The most heavily loaded small gear in our steering servo is the one that drives the output wheel. It runs on a fixed, hardened 2 mm pin, on top of another gear that turns faster on the same pin. Heights are from its own lower end.

- The gear below ends at -0.05 mm, and a fixed roof lies at +6.55 mm.
- Output wheel: hardened steel, 34 teeth, module 0.5, 20 degrees, shift -0.4, 10.75 mm away, face from +0.25 to +4.05 mm.
- A hardened wheel, 2 mm thick, must be fixed to the pinion from +4.45 to +6.45 mm and drives it.
- A neighbouring wheel, 14.45 mm across and 8.85 mm away, has its top at -0.15 mm. The teeth should stay at least 0.3 mm above it.

The output stalls at 1.9 N m and reverses constantly. Its play shows at the arm. Greased; 3,000 a year.

At stall the output wheel's teeth see 1.9 / 0.0085 = 224 N, about 60 N per millimetre of face. That calls for case-hardened 16MnCr5, hobbed before hardening.

The centre distance gives 2 x 10.75 / 0.5 - 34 = 9 teeth. The shift of +0.4 thickens their roots and reduces undercut. The root circle of 3.65 mm leaves 0.8 mm of steel round the 2.02 mm bore, which has 0.02 mm of play on the pin.

At the top, the teeth are turned down to 4.9 mm over 2 mm. The driving wheel is pressed on there, and the shortened teeth carry its torque.

At the bottom, the first 0.2 mm is a plain 3 mm collar. It lifts the teeth to 0.35 mm above the neighbouring wheel, which they overlap, and to 0.3 mm when it rests on the gear below. The collar itself doesn't reach over that wheel. The whole pinion is 6.45 mm long, 0.1 mm short of the roof.

CAD program (CadQuery, mm):

```python
"""Third pinion."""

import math
import cadquery as cq


class Gear:
    def __init__(self, module, teeth, shift, tip_d, backlash=0.01, angle=20):
        self.module, self.teeth, self.shift, self.tip_d = module, teeth, shift, tip_d
        self.backlash, self.angle = backlash, angle  # backlash comes off each gear's teeth


THIRD_PINION = Gear(0.5, 9, 0.4, 5.8)
FINE_LEAD_IN = 0.15
LEAD_IN = 0.2
PIN_D = 2
PIN_BORE = 2.02
THIRD_FACE, THIRD_L, THIRD_STUB_D = 2.0, 6.45, 4.9
SPACER_D, SPACER_L = 3, 0.2  # a collar that lifts the teeth clear of the neighbouring wheel


def polar(r, degrees):
    return r * math.cos(math.radians(degrees)), r * math.sin(math.radians(degrees))


def root_d(gear):
    return gear.module * (gear.teeth - 2.5 + 2 * gear.shift)


def toothed(gear):
    """An involute gear's outline with round roots and a tooth on +X."""
    angle, pitch_r, step = math.radians(gear.angle), gear.module * gear.teeth / 2, 360 / gear.teeth
    base_r, low, high = pitch_r * math.cos(angle), root_d(gear) / 2, gear.tip_d / 2
    foot = max(low + 0.4 * gear.module, base_r)
    thick = gear.module * (math.pi / 2 + 2 * gear.shift * math.tan(angle)) - gear.backlash

    def half(r):
        slope = math.acos(min(base_r / r, 1))
        return math.degrees(thick / 2 / pitch_r + math.tan(angle) - angle - math.tan(slope) + slope)

    radii = [foot + (high - foot) * share for share in (0, 0.25, 0.6, 1)]
    outline = cq.Workplane("XY").moveTo(*polar(foot, -half(foot)))
    for at in (k * step for k in range(gear.teeth)):
        outline = (
            outline
            .spline([polar(r, at - half(r)) for r in radii[1:]], includeCurrent=True)
            .threePointArc(polar(high, at), polar(high, at + half(high)))
            .spline([polar(r, at + half(r)) for r in radii[-2::-1]], includeCurrent=True)
            .threePointArc(polar(low, at + step / 2), polar(foot, at + step - half(foot)))
        )
    return outline.close()


def turned(*points):
    """A solid turned about Z from a half section through (diameter, z) points."""
    return cq.Workplane("XZ").polyline([(d / 2, z) for d, z in points]).close().revolve(360, (0, 0), (0, 1))


def lead_in(d, size, z=0, way=1):
    """The chamfer at the mouth of a bore that runs up from z, or down if way is -1."""
    return cq.Workplane(obj=cq.Solid.makeCone(d / 2 + size, d / 4, d / 4 + size, cq.Vector(0, 0, z), cq.Vector(0, 0, way)))


def compound_pinion(gear, length, stub, stub_d, bore):
    """A pinion whose teeth are turned down, and chamfered, over the length of the stub that its wheel is pressed onto."""
    blank = turned(
        (0, 0),
        (2 * gear.tip_d, 0),
        (2 * gear.tip_d, length - stub),
        (stub_d, length - stub),
        (stub_d, length - LEAD_IN),
        (stub_d - 2 * LEAD_IN, length),
        (0, length),
    )
    return (
        toothed(gear).extrude(length)
        .intersect(blank)
        # Too small to grind, so the bore is reamed to size before any hardening and not lapped after it
        .cut(cq.Workplane("XY").circle(bore / 2).extrude(length))
        .cut(lead_in(PIN_D, FINE_LEAD_IN))
        .cut(lead_in(PIN_D, FINE_LEAD_IN, length, -1))
    )


def make_third_pinion():
    around_spacer = cq.Workplane("XY").circle(THIRD_PINION.tip_d).circle(SPACER_D / 2).extrude(SPACER_L)
    return compound_pinion(THIRD_PINION, THIRD_L, THIRD_FACE, THIRD_STUB_D, PIN_BORE).cut(around_spacer)


result = make_third_pinion()
```
